The machine-side end of a pallet changer stands on two legs 840 mm apart, and each carries about 7 kN when laden pallets roll over it. A leg stands on a 20 mm steel sole of 200 x 130 mm and reaches 355 mm up to the underside of a sheet tray, in which a 100 mm wide beam lies over the leg, parallel to the sole's short side. Through the sole's centre an M24 levelling stud rises 55 mm, and its 36 mm nut must stay within a spanner's reach from outside the stand; the floor is wet with coolant, and 240 legs are needed a year.

The levelling nut decides the shape. A closed tube would hide it, so the leg is a channel with its open side facing outward, where a spanner gets in.

The channel is 190 mm wide and made of 6 mm S235 sheet with two bends. At the foot its flanges are 113 mm deep and reach 55 mm in front of the stud and 58 mm behind it. The foot's push therefore comes up between them and doesn't tip the sole. From 70 mm up they narrow, and the top 100 mm is 58 mm deep.

The weakest section is at the bottom of those 100 mm, where its centre lies about 45 mm from the stud's line. Pressure and bending add up to 7000 / 1760 + 7000 x 45 / 10,800 = 33 MPa, well below the 235 MPa at which S235 yields.

That sum needs the flanges to be held at the top, and the beam alone doesn't hold them. It is 100 mm wide and crosses only the channel's back; the flanges stand 39 mm outside it on either side, one under bare tray sheet and the machine-side one 27 mm beyond the tray's edge. In a plain channel the back alone would see 7000 x 55 / 1140 = 338 MPa and bend. So a 6 mm plate, 178 mm wide and 100 mm high, is welded in between the flanges, flush with their front edges and with the leg's top. The beam bears on it almost over the stud, and even with the whole load at its middle the plate sees only 7000 x 178 / 4 / 10,000 = 31 MPa. The nut stays open to the spanner below it.

Sole and tray are welded on, and paint keeps the coolant off the steel.

CAD program (CadQuery, mm):

```python
"""Changer leg. The origin lies on the stud's axis at floor level, 125 mm below the leg's foot; -Y faces outward."""

import cadquery as cq

TRAY_Z = 480
SOLE_Z = (105, 125)
HEIGHT = TRAY_Z - SOLE_Z[1]
T = 6

# Sheet bent into a channel, open to the front; the inside radius is one thickness
foot = cq.Workplane("XY", origin=(0, -55, SOLE_Z[1]))
outside = (
    foot.box(190, 113, HEIGHT, centered=(True, False, False))
    .edges("|Z and >Y")
    .fillet(2 * T)
)
inside = (
    foot.box(190 - 2 * T, 113 - T, HEIGHT, centered=(True, False, False))
    .edges("|Z and >Y")
    .fillet(T)
)

# The flanges narrow towards the tray
relief = (
    cq.Workplane("YZ")
    .polyline([(-55, SOLE_Z[1] + 70), (0, TRAY_Z - 100), (0, TRAY_Z), (-55, TRAY_Z)])
    .close()
    .extrude(95, both=True)
)

# Welded in between the flanges, it carries the beam's load to them
plate = cq.Workplane("XY", origin=(0, 0, TRAY_Z - 100)).box(
    190 - 2 * T, T, 100, centered=(True, False, False)
)

result = outside.cut(inside).cut(relief).union(plate)
```
